- Carries one pedal of a toy rider, on either side of a gearbox.
- Datum: the gearbox's centre line, measured outward along its output shaft. The shaft ends at 18.5 mm and has a 7 mm deep central bore of 1.90 to 1.95 mm.
- On one side a pulley surrounds the shaft's end, out to 25.3 mm. It has a 2.4 mm hole up to 24.1 mm, then a recess 12 mm across.
- The pedal runs parallel to the shaft, 16.5 mm from it. It carries a foot loop from about 28 to 33 mm, then a 3 mm long sleeve that starts at 33.3 mm and grips a 2 mm round.
- Motor torque: 40 mN m at stall. A finger may press the pedal's end toward the shaft with 20 N.
- 100,000 a year, all alike.

A single length of 2 mm wire, bent twice into a Z, does the job of shaft, arm and pedal. The same piece fits either side. It starts at 11.5 mm, on the floor of the bore, where it is at least 0.025 mm tight.

The arm's centre is at 26.6 mm, so its skin clears the pulley by 0.3 mm. Both bends have a 3 mm centre-line radius. The first begins at 23.6 mm, where the pulley's hole and recess leave room for it. The pedal ends at 37.2 mm, 0.9 mm past the sleeve.

At stall the pedal sees only 40 / 16.5 = 2.4 N. The finger governs: 20 N × 18.7 mm on a section of 0.785 mm³ is 480 MPa. Soft wire would stay bent at that, so I use 23MnB4, hardened and tempered to 38 HRC after bending, then nickel plated. Chamfers of 0.2 mm start it in the bore and take the edge off the pedal's end.

The part in FreeCAD (millimetres):

```python
"""Crank. Wire bent to a Z: z is the distance from the centre line, the throw lies along X."""

import math

import FreeCAD as App
import Part
from FreeCAD import Vector

ROD_D, ROD_CHAMFER = 2.0, 0.2
SHAFT_END = 18.5
THROW = 16.5
CRANK_BEND_R = 3.0
CRANK_ARM_Y, PEDAL_END_Y = 26.6, 37.2
CRANK_SOCKET = 7.0  # the bore in each end of the TT shaft, bought to 1.90 to 1.95; a crank pressed to its floor holds 0.3 N m, 0.1 after creep
CRANK_ROOT_Y = SHAFT_END - CRANK_SOCKET

r = CRANK_BEND_R
m = r * (1 - math.sqrt(0.5))  # from the corner's tangent lines to the middle of the bend

root = Vector(0, 0, CRANK_ROOT_Y)
bend1_start = Vector(0, 0, CRANK_ARM_Y - r)
bend1_mid = Vector(m, 0, CRANK_ARM_Y - m)
bend1_end = Vector(r, 0, CRANK_ARM_Y)
bend2_start = Vector(THROW - r, 0, CRANK_ARM_Y)
bend2_mid = Vector(THROW - m, 0, CRANK_ARM_Y + m)
bend2_end = Vector(THROW, 0, CRANK_ARM_Y + r)
pedal_end = Vector(THROW, 0, PEDAL_END_Y)

path = Part.Wire([
    Part.LineSegment(root, bend1_start).toShape(),
    Part.Arc(bend1_start, bend1_mid, bend1_end).toShape(),
    Part.LineSegment(bend1_end, bend2_start).toShape(),
    Part.Arc(bend2_start, bend2_mid, bend2_end).toShape(),
    Part.LineSegment(bend2_end, pedal_end).toShape(),
])
profile = Part.Wire([Part.makeCircle(ROD_D / 2, root, Vector(0, 0, 1))])
crank = path.makePipeShell([profile], True, False)

end_edges = [
    e for e in crank.Edges
    if min(abs(e.CenterOfMass.z - CRANK_ROOT_Y), abs(e.CenterOfMass.z - PEDAL_END_Y)) < 1e-3
]
crank = crank.makeChamfer(ROD_CHAMFER, end_edges)

result = crank
Part.show(result)
```
